The case that fires a drone's parachute must stay dry inside. This seal goes between the case and its screwed lid.

- Datum: the centre of the lid, which is 52 mm wide and 68 mm high, like the case.
- The case's rim is 1.6 mm wide.
- Four screws sit 22 mm to each side and 30 mm up and down. Round each, the lid has a foot 4.2 mm across and 1.4 mm high that lands on a 5.5 mm boss of the case and sets the gap.
- The lid is a thin nylon print, so the seal must close under light pressure.
- It should stay on the lid when that is taken off.
- Spray and rinse water, no standing pressure.
- 40 a year, with no money for a cutting tool.

A thin lid can't press hard, so the seal is soft foam. It must be closed-cell, as open-cell foam soaks up water and lets it through. It comes as self-adhesive sheet, which keeps it on the lid, and is laser cut, as that needs no tool.

The sheet is 2 mm thick. The feet stop the lid at 1.4 mm, which squeezes the foam there by 30% however hard the screws are turned.

Between the screws the foam bows the lid, which is 1.6 mm thick, so order a grade that pushes back with no more than 20 kPa at 30%. On the 1.6 mm rim that is 0.032 N/mm. Half the lid's width, taken as a nylon beam (1700 MPa) over the 60 mm between screws, has I = 26 x 1.6³ / 12 = 8.9 mm⁴ and bows by 5 x 0.032 x 60⁴ / (384 x 1700 x 8.9) = 0.36 mm. Of the 0.6 mm squeeze about 0.24 mm is left midway, or 12%, and somewhat more in truth, as the foam eases when the lid bows. That is too little to rely on, as closed-cell foam needs about 25% to keep water out, and takes some set with time.

So with the lid as drawn the seal misses its need, and the lid must be made 3 mm thick, with the extra on its outside. Then I = 26 x 3³ / 12 = 58.5 mm⁴, the lid bows by 0.36 x 8.9 / 58.5 = 0.05 mm, and 0.55 mm of squeeze is left midway, or 27%. A firmer foam would leave less. The gasket stays as it is.

The frame follows the lid's outline, 52 x 68 mm, and is 3 mm wide. The rim beneath is only 1.6 mm, so the frame can lie half a millimetre out of place and still press on at least 1.1 mm of it.

At each corner the frame widens to an 8 mm square round the screw, with a 4.2 mm hole that fits over the foot. Toward the inside, the foam there presses on only 0.65 mm of the boss, which makes the screw holes the weakest part of the seal once the lid is 3 mm thick. The four feet locate the gasket while it is stuck down.

The part in build123d (millimetres):

```python
"""Case gasket, lying flat with y up the lid. The lid's centre is at x = 0, y = 66."""

from functools import cache
from build123d import *

CASE_X = 26
CASE_LOW = 32
CASE_HIGH = 100
CASE_SCREWS = [(x, z) for x in (-22, 22) for z in (CASE_LOW + 4, CASE_HIGH - 4)]
CASE_GASKET_T = 2
CASE_GASKET_W = 3
LID_FOOT_D = 4.2
CUT = Mode.SUBTRACT


@cache
def make_case_gasket():
    height = CASE_HIGH - CASE_LOW
    with BuildPart() as gasket:
        with BuildSketch():
            with Locations((0, CASE_LOW + height / 2)):
                Rectangle(2 * CASE_X, height)
                Rectangle(2 * (CASE_X - CASE_GASKET_W), height - 2 * CASE_GASKET_W, mode=CUT)
            with Locations(*CASE_SCREWS):
                Rectangle(8, 8)
                Circle(LID_FOOT_D / 2, mode=CUT)
        extrude(amount=CASE_GASKET_T)
    return gasket.part


result = make_case_gasket()
```
